- Drives the toothed belt of a robot vacuum cleaner's main brush.
- Datum: the motor's mounting face; distances run outward along its shaft.
- Shaft: 2.3 mm, knurled, ends at 12 mm. A plate reaches 2.5 mm; two screw heads on it reach 4.6 mm and come within 5.5 mm of the axis.
- Belt: GT2, 2 mm pitch, 4 mm wide, 63 teeth, on fixed centres of 30.9 mm.
- Large pulley: 48 teeth; its only flange starts at 11.7 mm, on the outer side of the belt. Required ratio 4:1.
- The belt and the large pulley are slid on together from the outside.
- A cover closes the case at 12.9 mm.
- 6,600 rpm; 6.7 mN m in work, 18 mN m at a jam.
- Damp air, some dust. Quantity: 50,000 a year.

With 48 teeth on the other pulley, 4:1 needs 12 here. The belt wraps about 136° of it, so 4.5 teeth share the load. At a jam the pull is 18 mN m / 3.8 mm = 4.7 N, about 1 N a tooth.

There is no tensioner, so the diameter must hold in damp air. Acetal takes up little water and moulds these small grooves cleanly.

I put one flange on the motor side, at 6.7 to 7.5 mm. With the large pulley's outer flange it makes a lane 4.2 mm wide for the 4 mm belt. The outer end stays open, so the belt slides on.

The toothed part ends at 12.5 mm, clear of the cover. A 6.4 mm hub runs back to 3 mm, inside the screw heads, and lengthens the grip. The 2.25 mm bore presses onto the knurl.

The part in CadQuery (millimetres):

```python
"""Motor pulley. The origin is on the motor's mounting face, and the shaft runs outward toward -z."""

import math
import cadquery as cq

DRAFT = 0.6
BELT_PITCH = 2
PULLEY_TEETH = (12, 48)
GROOVE_R, GROOVE_DEPTH, GROOVE_FLARE, GROOVE_TIP = 0.6, 0.8, 15, 0.15  # for the GT2 belt's tooth, 0.75 high and 1.2 wide
BELT_LANE, PULLEY_FLANGE = (-7.5, -11.7), 0.8     # the belt runs between the motor pulley's flange, inboard, and the brush pulley's, outboard
MOTOR_365 = (27.7, 32.6, 2.3, 16, 8)


def polar(r, angle, about=(0, 0)):
    return about[0] + r * math.cos(math.radians(angle)), about[1] + r * math.sin(math.radians(angle))


PULLEY_R = [n * BELT_PITCH / math.tau - 0.25 for n in PULLEY_TEETH]


def pulley(k, z0, z1):
    """GT2 grooves with a round root, flared flanks and rounded tips."""
    side = 90 + GROOVE_FLARE
    mouth_r = GROOVE_R + math.sin(math.radians(GROOVE_FLARE))
    groove = (
        cq.Workplane("XY", origin=(0, 0, z0))
        .moveTo(*polar(mouth_r, side, (1, 0)))
        .lineTo(*polar(GROOVE_R, side))
        .threePointArc((-GROOVE_R, 0), polar(GROOVE_R, -side))
        .lineTo(*polar(mouth_r, -side, (1, 0)))
        .close()
        .extrude(z1 - z0)
        .val()
    )
    grooves = (
        cq.Workplane("XY")
        .polarArray(PULLEY_R[k] - GROOVE_DEPTH + GROOVE_R, 0, 360, PULLEY_TEETH[k])
        .eachpoint(lambda loc: groove.moved(loc), True)
    )
    return (
        cq.Workplane("XY", origin=(0, 0, z0))
        .circle(PULLEY_R[k])
        .extrude(z1 - z0)
        .cut(grooves)
        .edges("|Z")
        .filter(lambda e: math.hypot(e.Center().x, e.Center().y) > PULLEY_R[k] - 0.01)
        .fillet(GROOVE_TIP)
    )


flange_top = BELT_LANE[0] + PULLEY_FLANGE

boss = cq.Workplane("XY", origin=(0, 0, flange_top)).circle(3.2).extrude(-3 - flange_top, taper=DRAFT)
flange = cq.Workplane("XY", origin=(0, 0, BELT_LANE[0])).circle(PULLEY_R[0] + 1).extrude(PULLEY_FLANGE)

# Shaft bore with a lead-in chamfer at the mouth
result = (
    boss.union(flange)
    .union(pulley(0, BELT_LANE[0], -12.5))
    .faces(">Z")
    .workplane(origin=(0, 0, -3))
    .hole(MOTOR_365[2] - 0.05)
    .faces(">Z")
    .edges(cq.selectors.RadiusNthSelector(0))
    .chamfer(0.2)
)
```
